Two strong springs close our circuit breaker. Each hangs on a crank pin by a 3 mm steel plate, pressed on the middle of a 6001 ball bearing (12 x 28 x 8 mm, inner ring 17.1 mm outside). I need the disc that goes on each side of that bearing.

The pin's journal is 12 mm in diameter and runs 10.8 mm from a 16 mm shoulder. From the other end a nut with a 20 mm washer clamps discs and bearing against the shoulder. Only the inner ring may be clamped: the outer ring and the plate turn against the disc through full revolutions. If the plate ever works loose on the bearing, the discs must keep it there.

The spring pulls across the pin with up to 1,100 N, which the bearing takes. Indoor use, 10,000 operations. Each breaker has four discs, so 4,800 a year.

The disc has to touch the inner ring, miss the outer one and still reach past it. So it gets a raised land in the middle and a wide rim.

The land is 16 mm across, inside the inner ring's 17.1, and 0.3 mm high. That is the gap between the rim and the turning outer ring. The rim is 34 mm across, 3 mm more than the plate's 28 mm opening on every side, so a loose plate can't slip off the bearing.

Each disc is 1.5 mm thick. Two of them and the bearing make 8 + 3 = 11 mm, longer than the 10.8 mm journal, so the nut clamps the stack and not the pin's own step. The bore is 12.1 mm, an easy fit on the journal.

It is turned from C45 bar. The face left by parting off is ground, because the clamping force passes through it. The surface is blackened.

The model, in build123d:

```python
"""Eye cheek. Its land bears on the inner ring only. It is larger than the hanger's bore, so the hanger can't leave its bearing"""

from build123d import *

EYE_BORE = 12
EYE_CHEEK_D, EYE_CHEEK_T, EYE_CHEEK_LAND = 34, 1.5, 0.3


def lathed(*profile, bore=0, lead=0, rounds=()):
    """A round piece from its outside (radius, z), rising; lead chamfers the bore, and rounds lists (corner's number, radius)."""
    with BuildPart() as piece:
        with BuildSketch(Plane.XZ) as section:
            Polygon((bore / 2, profile[0][1]), *profile, (bore / 2, profile[-1][1]), align=None)
            if lead:
                chamfer(section.vertices().group_by(Axis.X)[0], lead)
            for k, radius in rounds:
                fillet(section.vertices().sort_by_distance(profile[k])[0], radius)
        revolve(axis=Axis.Z)
    return piece.part


r, land = EYE_CHEEK_D / 2, 8

result = lathed((land, 0), (land + EYE_CHEEK_LAND, EYE_CHEEK_LAND), (r, EYE_CHEEK_LAND), (r, EYE_CHEEK_T), bore=EYE_BORE + 0.1)
```
